In a concealed cabinet hinge, two steel links swing in a small cup, and this part is their pivot. The links are 13.8 mm wide with 2.65 mm eyes. The cup's two walls have their outer faces 18 mm apart and are drilled 2.6 mm on two parallel axes, 9.22 mm apart. The cup sits in a 35 mm blind bore; from the bore's centre the axes lie 11.3 and 4.3 mm to the same side, which leaves 13.4 and 17.0 mm from the cup's middle to the bore's wall along them. When the open door is forced, the links load the first axis with about 500 N and the second with about 930 N. The pivot must not work loose in years of use, and 60,000 are needed annually.

Two loose pins would each need a head or a riveted end, in very little room beside the cup. One 2.5 mm wire bent to a U does both jobs: its legs are the two pivots, 9.22 mm apart, and its bow is the head.

The legs are 20 mm long and so pass both walls with 2 mm to spare. The bow rises to 14.9 mm from the cup's middle and just fits inside the bore. Once the cup is in place, the pin can move less than 1 mm before it meets the bore's wall, so it needs no other fastening.

C45 steel is bent soft, then hardened to 45 HRC and nickel plated. Shear at 930 N is only 930 / (2 x 4.9) = 95 MPa. Bending between the walls is the real risk, and must be tested.

The model, in CadQuery:

```python
"""Cup pin. One bent, hardened wire carries both links, and the bore round the cup shuts it in.

The origin is midway between the two axes, level with the outer face of the cup wall under the bow,
9 mm from the cup's middle. The legs point to -z.
"""

import cadquery as cq

# The axes: depth below the bore's mouth, and distance from the board's front edge (the bore's centre is at 22.5)
PIN_A, PIN_B = cq.Vector(2, 11.2), cq.Vector(8, 18.2)
RIVET_D = 2.5
CUP_PIN_LEG = 20
CUP_PIN_R = (PIN_B - PIN_A).Length / 2

wire = (
    cq.Workplane("XZ")
    .moveTo(CUP_PIN_R, -CUP_PIN_LEG)
    .lineTo(CUP_PIN_R, 0)
    .threePointArc((0, CUP_PIN_R), (-CUP_PIN_R, 0))
    .lineTo(-CUP_PIN_R, -CUP_PIN_LEG)
)

pin = (
    cq.Workplane("XY", origin=(CUP_PIN_R, 0, -CUP_PIN_LEG))
    .circle(RIVET_D / 2)
    .sweep(wire)
)

result = pin
```
